The plastic side panels of a delivery robot are glued to small brackets on the aluminium posts of its body. With its screws undone, a panel comes off together with its brackets. Datum: the middle of the post's slot, on the face that carries the bracket.

- Post: 20 mm wide, with a 5 mm slot and sliding M5 nuts. The slot runs vertically.
- Panel: its inside face stands 57 mm outboard of the slot's middle, square to the post's face.
- The glued face should be at least 25 x 30 mm.
- Panels are set by spacers in their seams, so the bracket must allow about 0.5 mm of adjustment sideways.
- Load: 100 N on one bracket in any direction, from a hand pulling at the panel.
- Damp air. 720 a year.

At 720 a year a simple angle is enough: 3 mm aluminium 5052, laser-cut and bent once. This alloy bends at a radius of 3 mm without cracking.

The foot lies on the post and reaches out 57 mm. The other leg turns along the panel, 40 mm long and 36 mm wide, which leaves about 34 x 36 mm flat for the glue.

The worst pull lifts the foot off the post, so that it bends at the screws' two holes: 100 N x 57 mm / 34.2 mm3 = 167 MPa. The sheet yields at about 190 MPa, so 3 mm holds, with little to spare.

A pull up or down along the post turns the bracket with 100 N x 57 mm = 5.7 N m. One screw would not hold that: an M5 screw tightened to 4 N m presses with about 4000 N, and its friction holds only about 4000 N x 0.2 x 5 mm = 4 N m. So the bracket is 36 mm wide, with two holes 18 mm apart along the slot, each with its own screw and nut. Each screw then takes about 320 N, where friction holds 800 N.

Each hole is 6.6 mm for an M5 screw and gives 0.8 mm each way. Height is set by sliding the nuts along the slot. The foot runs 10 mm past the holes to the post's other edge, so it sits flat.

The model, in build123d:

```python
"""Flank cleat. The origin is the datum; x points outboard to the panel, y runs along the post's upright slot, z away from the post's face."""

import math
from build123d import *

WALL = 3
HALF_W = 260
TAIL_Y = 410
BEZEL_SCREW_Z = 695
STEREO_Z = 668
STEREO_BACK_Y = -259
STEREO_SCREW_X = 36
BRACE_W = 40
LOWER_RAIL_X = 70
TRAY_NUTS_Y = (-200, 120)
TRAY_T = 2
TRAY_L = 520
TRAY_Y = -12
TRAY_LIP = 22
BATTERY = (180, 280, 95)
BATTERY_Y = -94
TOE, TOE_W, HOLD_FOOT, HOLD_SCREW = (12, 18), 70, 20, (22, 12)  # for other bent parts: TOE is the reach and height of the battery's 45 degree toes
PLATE_T, SHEET_T = 4, 3
PLATE_Z = 742
UPRIGHT = 20
UPRIGHT_X = 200
UPRIGHT_Y = (-115, 325)
PLATE_OUTLINE = [(112, -188, 8), (-112, -188, 8), (-224, -128, 8), (-224, 372, 20), (224, 372, 20), (224, -128, 8)]
CLEAT_W = 36
CLEAT_PITCH = 18  # between its two screws, along the slot
CLEAT_PAD = 40
BRACKET_W, BRACKET_T, BRACKET_SCREWS = 90, 2, [(-30, -168), (30, -168)]
CLEAR = {3: 3.4, 4: 4.5, 5: 5.5, 6: 6.6}
CLINCH = {4: (5.4, 7.9), 5: (6.4, 8.7)}
HANDS = (1, -1)  # left, right
CORNERS = [(hand, end) for end in (-1, 1) for hand in HANDS]  # front left, front right, rear left, rear right


def rod(d, start, end):
    way = Vector(end) - Vector(start)
    return Solid.make_cylinder(d / 2, way.length, Plane(start, z_dir=way))


def bends_of(corners, radii):
    """For each inner corner of a polyline: where its bend starts, its middle and where it ends."""
    found = []
    for before, corner, after, radius in zip(corners, corners[1:], corners[2:], radii):
        back, on = (before - corner).normalized(), (after - corner).normalized()
        half = math.radians(back.get_angle(on)) / 2
        found.append((corner + back * (radius / math.tan(half)), corner + (back + on).normalized() * (radius / math.sin(half) - radius), corner + on * (radius / math.tan(half))))
    return found


def rounded(corners):
    """A face through corners (x, y, radius)."""
    points = [Vector(x, y) for x, y, _ in corners]
    bends = bends_of([points[-1], *points, points[0]], [r for *_, r in corners])
    edges = []
    for (start, middle, end), following in zip(bends, bends[1:] + bends[:1]):
        if (end - start).length > 1e-6:
            edges.append(Edge.make_three_point_arc(start, middle, end))
        edges.append(Edge.make_line(end, following[0]))
    face = Face(Wire(edges))
    return face if face.normal_at().Z > 0 else -face


def folded(line, t):
    """The section of sheet t thick, bent along a centre line with an inside radius of t."""
    points = [Vector(p) for p in line]
    ways = [(b - a).normalized() for a, b in zip(points, points[1:])]
    sides = []
    for side in HANDS:
        corners = []
        for point, a, b in zip(points, ways[:1] + ways, ways + ways[-1:]):
            shifted, turn = point + Vector(0, 0, side).cross(a + b) * (t / 2 / (1 + a.dot(b))), a.cross(b).Z
            corners.append((shifted.X, shifted.Y, 0 if abs(turn) < 1e-9 else t if turn * side > 0 else 2 * t))
        sides.append(corners)
    return rounded(sides[0] + sides[1][::-1])


TRAY_NUTS = [(hand * LOWER_RAIL_X, y) for y in TRAY_NUTS_Y for hand in HANDS]


def bent(line, t, wide, holes=()):
    """Sheet bent along a centre line in x and z, wide along y; holes are (diameter, place, axis)."""
    with BuildPart() as sheet:
        with BuildSketch(Plane.XZ):
            add(folded(line, t))
        extrude(amount=wide / 2, both=True)
        for d, place, axis in holes:
            add(rod(d, Vector(place) - Vector(axis) * t, Vector(place) + Vector(axis) * t), mode=Mode.SUBTRACT)
    return sheet.part


TRAY_SIDE, HOLD_KNEE = BATTERY[0] / 2 + TRAY_T + TRAY_T / 2, -SHEET_T / 2 * math.tan(math.radians(22.5))
HOLD_Y = [BATTERY_Y + end * (BATTERY[1] / 2 + TOE[1]) for end in (-1, 1)]
HOLD_SCREWS = [(hand * HOLD_SCREW[0], HOLD_Y[end > 0] + end * HOLD_SCREW[1]) for hand, end in CORNERS]
CLEAT_REACH, BRACKET_Y, BRACKET_Z = HALF_W - WALL - UPRIGHT_X - SHEET_T / 2, STEREO_BACK_Y + BRACKET_T / 2, PLATE_Z - PLATE_T - BRACKET_T / 2
BRACE_HALF = [(UPRIGHT_X + 12, SHEET_T / 2), (UPRIGHT_X - 18, SHEET_T / 2), (45, TAIL_Y - WALL - 1 - UPRIGHT_Y[1] - UPRIGHT / 2 - SHEET_T / 2)]
BENT = {
    "tail_brace": ([*((-x, z) for x, z in BRACE_HALF), *BRACE_HALF[::-1]], SHEET_T, BRACE_W, [(CLEAR[6], (hand * UPRIGHT_X, 0, SHEET_T / 2), (0, 0, 1)) for hand in HANDS]),
    "battery_tray": ([(-TRAY_SIDE, TRAY_LIP), (-TRAY_SIDE, TRAY_T / 2), (TRAY_SIDE, TRAY_T / 2), (TRAY_SIDE, TRAY_LIP)], TRAY_T, TRAY_L,
                     [(d, (x, y - TRAY_Y, TRAY_T / 2), (0, 0, 1)) for d, places in ((CLEAR[6] + 0.9, TRAY_NUTS), (CLINCH[5][0], HOLD_SCREWS)) for x, y in places]),
    "battery_clamp": ([(-HOLD_FOOT, SHEET_T / 2), (HOLD_KNEE, SHEET_T / 2), (HOLD_KNEE + 14, SHEET_T / 2 + 14)], SHEET_T, TOE_W,
                      [(CLEAR[6], (-HOLD_SCREW[1], hand * HOLD_SCREW[0], SHEET_T / 2), (0, 0, 1)) for hand in HANDS]),
    "flank_cleat": ([(-10, SHEET_T / 2), (CLEAT_REACH, SHEET_T / 2), (CLEAT_REACH, CLEAT_PAD)], SHEET_T, CLEAT_W,
                    [(CLEAR[6], (0, hand * CLEAT_PITCH / 2, SHEET_T / 2), (0, 0, 1)) for hand in HANDS]),
    "camera_bracket": ([(BRACKET_SCREWS[0][1] + 12, BRACKET_Z), (PLATE_OUTLINE[0][1] - 5, BRACKET_Z), (BRACKET_Y, BEZEL_SCREW_Z + 10), (BRACKET_Y, STEREO_Z - 14)], BRACKET_T, BRACKET_W,
                       [*((CLEAR[4], (y, x, BRACKET_Z), (0, 0, 1)) for x, y in BRACKET_SCREWS), (CLINCH[4][0], (BRACKET_Y, 0, BEZEL_SCREW_Z), (1, 0, 0)),
                        *((CLEAR[3], (BRACKET_Y, hand * STEREO_SCREW_X, STEREO_Z), (1, 0, 0)) for hand in HANDS)]),
}

result = bent(*BENT['flank_cleat'])
```
